The stator of a 10 N m servo motor is a ring of twelve identical teeth that carry the magnetic field, each wound before the ring is closed. This is the sheet from which each tooth, 99 mm long, is stacked. Radii are from the motor's axis.

- The rotor's surface runs at 26.6 mm; keep a gap of at least 0.5 mm.
- The closed ring is shrunk into a 90.00 mm bore with 0.09 mm of interference.
- Each tooth carries 250 turns of 0.355 mm wire over a 0.25 mm liner.
- End pieces plug in with two 1.4 mm pegs, 41.4 mm out and 3.2 mm either side of the tooth's centre line.
- 4 mm pins in the housing reach in to 43.2 mm on one tooth's centre line and key the ring against 53 N m.
- The field alternates at 133 Hz.
- About 11.9 million sheets are needed a year.

At 133 Hz solid iron would heat up, so I stamp 0.5 mm M400-50A strip with a baking varnish that bonds the stack. The sheet is a 30° sector. A tongue on one flank and a groove on the other, 42.6 mm out, line the teeth up as the ring closes.

The tooth is 8.2 mm wide. Its shoe is only 9.6 mm, so that the tips add little stray flux at peak current. The bore radius of 27.2 mm leaves a gap of 0.6 mm.

A notch 4.05 mm wide along the back takes the housing's pins. Its floor at 43 mm leaves 4.2 mm of yoke, and half of the tooth's flux needs half of its width, 4.1 mm. One die makes every sheet, so all teeth have the notch. The pegs need two 1.6 mm holes, but each hole chokes that flux: between the slot's corner and the notch it leaves only 2.1 + 1.3 = 3.4 mm of steel, 0.7 mm too little. The die's two peg punches therefore switch off, and only the six sheets at each end of a tooth, 3 mm, have the holes; the pegs are 2.5 mm long. All other sheets keep 5.0 mm of steel there. The end sheets stay short of steel, but they make up only 6 of the tooth's 99 mm, which costs it about 1% of its flux at most. The model is the plain sheet; END_SHEET adds the holes. Radii of 0.5 mm at the tooth's roots keep the liner from a sharp corner.

The model, in build123d:

```python
"""Stator lamination."""

import math
from build123d import *

STATOR_D = 90
TEETH = 12
LAMINATION = 0.5
STATOR_BORE, STATOR_SHRINK = 54.4, 0.09
TOOTH_W, SHOE_W, SHOE_X, YOKE_X = 8.2, 9.6, 28.4, 38.8
TONGUE_AT, TONGUE = 42.6, 1
BACK_NOTCH_W, BACK_NOTCH_X = 4.05, 43  # along the back of each tooth; resin fills it
PEGS, PEG_HOLE = [(41.4, -3.2), (41.4, 3.2)], 1.6
END_SHEET = False  # True for the six sheets at each end of a tooth: only they have the peg holes, which choke the yoke
FILM = 0.25


def tan(angle):
    return math.tan(math.radians(angle))


HALF_PITCH = 180 / TEETH


def tooth_sketch():
    """One tooth along x, with a tongue on one side of its yoke and a groove on the other."""
    outer, bore = (STATOR_D + STATOR_SHRINK) / 2, STATOR_BORE / 2
    tip, root = math.sqrt(bore**2 - (SHOE_W / 2) ** 2), 2 * FILM

    def flank(side):
        joint = [Vector(r, h).rotate(Axis.Z, side * HALF_PITCH) for r, h in
                 ((TONGUE_AT - TONGUE, 0), (TONGUE_AT, TONGUE), (TONGUE_AT + TONGUE, 0), (outer, 0))]
        slot = [(tip, SHOE_W / 2), (SHOE_X, SHOE_W / 2), (SHOE_X, TOOTH_W / 2), (YOKE_X, TOOTH_W / 2), (YOKE_X, YOKE_X * tan(HALF_PITCH))]
        return [Vector(x, side * y) for x, y in slot] + joint

    with BuildSketch() as tooth:
        with BuildLine():
            left, right = flank(1), flank(-1)
            Polyline(*left)
            Polyline(*right)
            ThreePointArc(left[0], (bore, 0), right[0])
            ThreePointArc(left[-1], (outer, 0), right[-1])
        make_face()
        fillet([v for v in tooth.vertices() if math.isclose(abs(v.Y), TOOTH_W / 2)], root)
    return tooth.sketch


def back_notch():
    with BuildSketch() as notch:
        with Locations((BACK_NOTCH_X, 0)):
            RectangleRounded(2 * BACK_NOTCH_W, BACK_NOTCH_W, 0.3, align=(Align.MIN, Align.CENTER))
    return notch.sketch


with BuildPart() as lamination:
    extrude(tooth_sketch(), amount=LAMINATION, dir=(0, 0, 1))
    extrude(back_notch(), amount=LAMINATION, mode=Mode.SUBTRACT)
    if END_SHEET:
        with Locations(*PEGS):
            Hole(PEG_HOLE / 2)

result = lamination.part
```
